Therapists set a robot leg's length by pressing a button. Your part is that button with the slide behind it; it carries a 6 mm steel pin, 14 long. Datum: the leg's middle line on the link's top plate; y toward the button, z up, in mm.

The part slides along y in a guide 18.1 wide and 6.1 high, on the plate. Released, the pin stands at y = 8 with its tip at z = -8; pressed, at y = 0. The link's side wall is at y = 31, and the part may not pass y = -31 on the far side. A spring, 8 across, sits 5.5 deep in that wall at z = -9. It is 22 long released and 14 pressed.

The button comes through a window 20 wide, open at the bottom and reaching up to z = 14, in a shell whose face is at most 42 out. With 1,000 N along the leg, the pin loads your part with about 900 N. 400 a year.

A thumb has to find the button, and the pin has to stay upright under load. One piece milled from 6061 bar does both, and anodising lets it slide dry.

The slide is 18 x 6 mm, a close fit in its guide. The pin is pressed into a reamed hole through the full 6 mm: 900 N over 6 x 6 mm is 25 MPa. The inner end is at y = -22, so it comes to -30 when pressed and stays inside the link.

The head begins at y = 39. It meets the side wall after exactly 8 mm, which is the stroke the pin needs, so no other stop is wanted. It is 12 mm thick and 28 mm high, wide enough for a thumb and still free in the window. Pressed, its face is at 43 mm, still just proud of the shell. A pocket 8.5 mm across and 8.5 mm deep in the back of the head holds the spring's other end. The outer corners are rounded by 3 mm.

The model, in OpenSCAD:

```openscad
// Lock bar. The button and its bar. x = 0 is the middle of their width; z = 0 is the head's lower edge, 15 below the brief's datum.

$fn = 96;
eps = 0.01;

BAR_HOLE = 2.5;
FACE_U = 15;  // top of the link's plate, which is the brief's z = 0
CHANNEL_W = 62;
LOCK_W = 18;
LOCK_T = 6;
LOCK_PIN = 6;
LOCK_TRAVEL = 8;
LOCK_HEAD = [12, 28];
LOCK_CORNER = 3;
LOCK_SPRING = [8, 0.9, 22, 6];  // outside, wire, fitted length, height above z = 0 here
LOCK_SEAT = 5.5;  // the spring's depth in the link's side wall
REAR = [-90, 0, 0];
FRONT = [90, 0, 0];

inner = CHANNEL_W / 2 + LOCK_TRAVEL;
outer = inner + LOCK_HEAD[0];
top = FACE_U + LOCK_T;

// Sunk from z = 0 down to -depth.
module hole(d, depth) {
    translate([0, 0, -depth])
        cylinder(d = d, h = depth + eps);
}

module head_outline() {
    hull() {
        translate([-LOCK_W / 2, inner])
            square([LOCK_W, LOCK_HEAD[0] - LOCK_CORNER]);
        for (side = [-1, 1])
            translate([side * (LOCK_W / 2 - LOCK_CORNER), outer - LOCK_CORNER])
                circle(r = LOCK_CORNER);
    }
}

difference() {
    union() {
        translate([-LOCK_W / 2, -22, FACE_U])
            cube([LOCK_W, inner + 22 + eps, LOCK_T]);
        linear_extrude(height = LOCK_HEAD[1])
            head_outline();
    }

    translate([0, LOCK_TRAVEL, top])
        hole(LOCK_PIN, LOCK_T + eps);

    translate([0, inner, LOCK_SPRING[3]])
        rotate(FRONT)
            hole(LOCK_SPRING[0] + 0.5, LOCK_SPRING[2] - LOCK_SEAT - LOCK_TRAVEL);

    translate([0, outer, LOCK_HEAD[1] - 4])
        rotate(REAR)
            hole(BAR_HOLE, LOCK_HEAD[0] + eps);
}
```
